Three planets share the load in a 10:1 gearbox between a 13-tooth sun, shifted by +0.5 module, and a fixed 117-tooth ring, shifted by -0.5, all at module 0.4 and 20 degrees. Each runs 13 mm from the sun's axis on a drawn needle cup, 10 mm outside and 9 mm long, between washers 10.2 mm apart; the next planet's centre is 22.4 mm away. At the peak each mesh carries 570 N in either direction, speed on the pin reaches 675 rpm, grease is for life, total backlash should be 0.03 mm a mesh, and 9,000 gears are needed a year.

At 13 mm centre distance and module 0.4, sun and planet share 65 teeth, so the planet has 52. The sun is shifted by +0.5, and the planet takes -0.5 to keep that distance. Its tips then lie on 21.2 mm and clear the next planet by 1.2 mm.

The teeth mesh with two gears and reverse under load, so I use 16MnCr5: turned, hobbed, then case-hardened. The straight 10 mm face lets the hob run out at both ends and leaves 0.2 mm of end play. Each tooth is 0.015 mm thin, half of the backlash in a mesh.

The needle cup is thin and takes its roundness from the gear, so its seat is ground after hardening, to 9.985 mm for a light press. From this bore to the tooth roots there is 4.7 mm of steel. Chamfers of 0.4 mm lead the cup in from either end.

CAD program (CadQuery, mm):

```python
"""Planet gear."""

import math
import cadquery as cq

SEAT_FIT = 0.015
MODULE, PRESSURE_ANGLE, SHIFT, BACKLASH = 0.4, 20, 0.5, 0.015
PLANET_TEETH = 52
PLANET_TIP_D = MODULE * (PLANET_TEETH + 2 - 2 * SHIFT)
PLANET_W = 10
NEEDLE_D = 10


def polar(r, angle):
    return (r * math.cos(math.radians(angle)), r * math.sin(math.radians(angle)))


def gear_outline(teeth, shift, tip_d, root_d, thinner):
    """Involute teeth, the first on +x; for a ring, the outline of its bore."""
    pitch_r, alpha = MODULE * teeth / 2, math.radians(PRESSURE_ANGLE)
    base_r, involute = pitch_r * math.cos(alpha), lambda a: math.tan(a) - a
    thick = MODULE * (math.pi / 2 + 2 * shift * math.tan(alpha)) - thinner
    half = lambda r: math.degrees(thick / (2 * pitch_r) + involute(alpha) - involute(math.acos(base_r / max(r, base_r))))
    tip, root = tip_d / 2, root_d / 2
    start = max(root, base_r)
    middle = (start + tip) / 2
    outline = cq.Workplane("XY").moveTo(*polar(root, -half(root)))
    for k in range(teeth):
        a = 360 * k / teeth
        if start > root:
            outline = outline.lineTo(*polar(start, a - half(start)))
        outline = (
            outline
            .threePointArc(polar(middle, a - half(middle)), polar(tip, a - half(tip)))
            .threePointArc(polar(tip, a), polar(tip, a + half(tip)))
            .threePointArc(polar(middle, a + half(middle)), polar(start, a + half(start)))
        )
        if start > root:
            outline = outline.lineTo(*polar(root, a + half(root)))
        outline = outline.threePointArc(polar(root, a + 180 / teeth), polar(root, a + 360 / teeth - half(root)))
    return outline.close()


def cut_teeth(teeth, shift, tip_d):
    return gear_outline(teeth, shift, tip_d, MODULE * (teeth - 2.5 + 2 * shift), BACKLASH)


planet = (
    cut_teeth(PLANET_TEETH, -SHIFT, PLANET_TIP_D)
    .extrude(PLANET_W)
    .faces(">Z")
    .workplane(origin=(0, 0, 0))
    .hole(NEEDLE_D - SEAT_FIT)
)

# the two rims of the bore, centred on the axis
planet = (
    planet.faces("|Z")
    .edges(cq.selectors.BoxSelector((-1, -1, -1), (1, 1, PLANET_W + 1)))
    .chamfer(0.4)
)

result = planet
```
